Three ultrasonic sensors look out from the edge of a round robot deck, 225.5 mm in radius, and each needs a stand; the yearly total is 300. The deck offers two #6 screw holes per stand, 44 mm apart and 9.6 mm behind the front edge. The sensor is a 45.7 x 21.3 mm board with two round transducers, 16 mm across, 12 mm long and 25.4 mm apart. It has #4 screw holes at (-20.3, 8.1) and (20.3, -8.1) mm from its centre and comes with 10 mm spacers. It should look level from 30 to 45 mm above the deck, with the transducers protected from knocks. It weighs about 10 g.

With so little weight to carry, stiffness against knocks sets the thickness. I use 2.5 mm 5052 aluminium, which bends without cracking, laser-cut with all its holes and folded once.

The upright stands at the deck's edge, with the sensor's centre 36 mm up. Its head is 52 x 27 mm, with two 16.5 mm windows that leave 0.25 mm round each transducer. The 10 mm spacers and the sheet add up to 12.5 mm, so the 12 mm transducers end 0.5 mm behind the front face, sheltered by the metal.

The foot is 54 mm wide to reach both deck screws. A 14 mm neck joins it to the head, so only a short line has to be bent. The foot widens 0.2 mm beyond the end of the bend, which keeps its corners flat. The inner bend radius equals the sheet's thickness.

CAD program (FreeCAD, mm):

```python
"""Ranger stand."""

import FreeCAD as App
import Part
from FreeCAD import Vector
from math import sqrt

CLEAR_6 = 3.9
CLEAR_4 = 3.2
DECK_D = 451
RIM_HOLE_R = 217
RIM_HOLE_PITCH = 44
STAND_R, STAND_T, STAND_BEND_R, STAND_W, STAND_NECK_W, STAND_CORNER = DECK_D / 2, 2.5, 2.5, 52, 14, 2
STAND_HEAD_H, STAND_EYE_Z, STAND_EYE_D, STAND_FOOT_W, STAND_FOOT = 27, 36, 16.5, 54, (5.2, 16)
RIM_HOLE_LINE = sqrt(RIM_HOLE_R**2 - (RIM_HOLE_PITCH / 2) ** 2)
TRANSDUCER_PITCH = 25.4
RANGER_HOLES = [(-20.3, 8.1), (20.3, -8.1)]


def stand_face():
    """The stand's upright, from the end of the bend."""
    bend = STAND_T + STAND_BEND_R
    neck = Part.makeBox(STAND_NECK_W, STAND_T, STAND_EYE_Z - bend, Vector(-STAND_NECK_W / 2, 0, bend))
    head = Part.makeBox(STAND_W, STAND_T, STAND_HEAD_H, Vector(-STAND_W / 2, 0, STAND_EYE_Z - STAND_HEAD_H / 2))
    upright = neck.fuse(head).removeSplitter()
    corners = [
        e for e in upright.Edges
        if abs(e.CenterOfMass.y - STAND_T / 2) < 0.01 and e.CenterOfMass.z > bend + 1
    ]
    upright = upright.makeFillet(STAND_CORNER, corners)
    holes = [(x, 0, STAND_EYE_D / 2) for x in (-TRANSDUCER_PITCH / 2, TRANSDUCER_PITCH / 2)]
    holes += [(x, z, CLEAR_4 / 2) for x, z in RANGER_HOLES]
    for x, z, r in holes:
        upright = upright.cut(
            Part.makeCylinder(r, STAND_T + 2, Vector(x, -1, STAND_EYE_Z + z), Vector(0, 1, 0))
        )
    return upright


def stand_foot():
    """The stand's foot, from the end of the bend."""
    bend, (near, far) = STAND_T + STAND_BEND_R, STAND_FOOT
    foot = Part.makeBox(STAND_FOOT_W, far - near, STAND_T, Vector(-STAND_FOOT_W / 2, near, 0))
    corners = [e for e in foot.Edges if abs(e.CenterOfMass.z - STAND_T / 2) < 0.01]
    foot = foot.makeFillet(STAND_CORNER, corners)
    foot = foot.fuse(Part.makeBox(STAND_NECK_W, near, STAND_T, Vector(-STAND_NECK_W / 2, bend, 0)))
    for x in (-RIM_HOLE_PITCH / 2, RIM_HOLE_PITCH / 2):
        foot = foot.cut(Part.makeCylinder(CLEAR_6 / 2, STAND_T + 2, Vector(x, STAND_R - RIM_HOLE_LINE, -1)))
    return foot.removeSplitter()


def stand_bend():
    """The quarter bend between the upright and the foot."""
    bend = STAND_T + STAND_BEND_R
    x = -STAND_NECK_W / 2
    outer_mid = bend - bend * sqrt(0.5)
    inner_mid = bend - STAND_BEND_R * sqrt(0.5)
    outer_top, outer_end = Vector(x, 0, bend), Vector(x, bend, 0)
    inner_top, inner_end = Vector(x, STAND_T, bend), Vector(x, bend, STAND_T)
    profile = Part.Wire([
        Part.Arc(outer_top, Vector(x, outer_mid, outer_mid), outer_end).toShape(),
        Part.LineSegment(outer_end, inner_end).toShape(),
        Part.Arc(inner_end, Vector(x, inner_mid, inner_mid), inner_top).toShape(),
        Part.LineSegment(inner_top, outer_top).toShape(),
    ])
    return Part.Face(profile).extrude(Vector(STAND_NECK_W, 0, 0))


stand = stand_face().multiFuse([stand_bend(), stand_foot()]).removeSplitter()

result = stand
Part.show(result)
```
